Technicians change this battery module by sliding it along its guides, and a sign on the circuit board shall show them which way. The module pulls out toward the board's rear edge. The free spot is at the board's rear end. Measured from the rear edge, a sleeve begins at 14 mm, and a 6 mm lock washer sits on the centreline at 7.5 mm. The board's side edge is 18.5 mm from the centreline. The sign goes on after the washer, must lie flat and must not come off in three years of warm, moving air. Yearly need: 50,000.

An arrow should be large, since it is read inside an open canister. The label is 12.6 x 13 mm and sits with its middle 6.8 mm from the rear edge and 10.6 mm from the centreline. That leaves 0.5 mm to the rear edge, 0.9 mm to the sleeve, 1.1 mm to the washer and 1.4 mm to the side edge, and a placing gauge can keep to that. With its middle at 9.6 mm there would be only 0.1 mm to the washer, which no placing gauge can secure: washer and board both have 3.2 mm holes round an M3 screw, so the washer can sit 0.2 mm nearer and lift the label's edge. The model holds the label alone, without its place on the board.

Blue self-adhesive polyester film, 0.1 mm thick, stands out from the green board and lies flat. It is cut on a steel-rule die, with corners of 2 mm radius against peeling. Bare film shows no direction, so a white arrow 10 mm long, pointing to the board's rear edge, is printed on it before it is cut. The model leaves the print out.

The model, in CadQuery:

```python
"""Arrow label."""

import cadquery as cq

LABEL_T, LABEL_R = 0.1, 2
ARROW_L = 12.6  # along the printed arrow, which points to -x, the board's rear edge
ARROW_W = 13
length = ARROW_L
width = ARROW_W
corner = LABEL_R
thickness = LABEL_T

result = (
    cq.Workplane("XY")
    .rect(length, width)
    .extrude(thickness)
    .edges("|Z")
    .fillet(corner)
)
```
